A 1 kg battery pack, 70 × 115 mm underneath, is strapped down into a plastic tray in a small boat and lifted out at the waterside. Something must cushion it on the tray's floor, which measures 71 × 116 mm inside. From the floor's middle, four screw heads stand up at 21 mm fore and aft and 40 mm to each side, each 5.5 mm across and 2.4 mm high; the pack must never rest on them. It stays in the tray when the pack comes out, in a damp hull, and 4,000 are needed yearly.

The screw heads set the thickness. At 4 mm the pad holds the pack 1.6 mm above them, and that margin allows for squeeze under the strap. Resting pressure is only 9.8 N / (66 × 113 mm), about 1.3 kPa, but the strap adds far more. Drawn to 50 N by hand, it pulls down at both ends of the pack, and 110 N on the same area is about 15 kPa. A soft foam could give the whole 1.6 mm, 40% of its thickness, and let the pack down on the screws. So the foam must be a medium grade that takes at least 35 kPa to squeeze by a quarter; under the strap it then gives less than 1 mm. It also grips the pack against sliding.

I cut it from self-adhesive closed-cell EPDM sponge sheet on a steel-rule die; an open-cell foam would soak up water in the damp hull. The adhesive keeps it in the tray when the pack is lifted out.

At 66 × 113 mm with 4 mm corners it drops into the tray without catching on the walls, and still supports nearly the whole pack. Four 8 mm holes clear the 5.5 mm heads by more than 1 mm all round, so the pad lies flat even if it is stuck down slightly out of place.

CAD program (build123d, mm):

```python
"""Battery pad."""

from build123d import *

BATTERY = (70, 115, 58)
PAD_T = 4
TRAY_POST_X = 21
TRAY_POST_Y = 40
TRAY_SCREWS = [(x, y) for x in (-TRAY_POST_X, TRAY_POST_X) for y in (-TRAY_POST_Y, TRAY_POST_Y)]


def rounded(corners):
    """A flat outline from its corners (x, y, radius)."""
    with BuildSketch() as flat:
        Polygon(*[(x, y) for x, y, _ in corners], align=None)
        for x, y, r in corners:
            if r:
                fillet(flat.vertices().sort_by_distance((x, y, 0))[0], r)
    return flat.sketch


def pierced(corners, holes):
    """A flat piece from its corners (x, y, radius) and its holes (x, y, diameter)."""
    with BuildSketch() as flat:
        add(rounded(corners))
        for x, y, d in holes:
            with Locations((x, y)):
                Circle(d / 2, mode=Mode.SUBTRACT)
    return flat.sketch


def oblong(x0, x1, half, radius):
    return [(x0, -half, radius), (x1, -half, radius), (x1, half, radius), (x0, half, radius)]


BATTERY_PAD = oblong(2 - BATTERY[0] / 2, BATTERY[0] / 2 - 2, BATTERY[1] / 2 - 1, 4), [(x, y, 8) for x, y in TRAY_SCREWS]
flat = pierced(*BATTERY_PAD)
thickness = PAD_T

with BuildPart() as part:
    extrude(flat, amount=thickness, dir=(0, 0, 1))

result = part.part
```
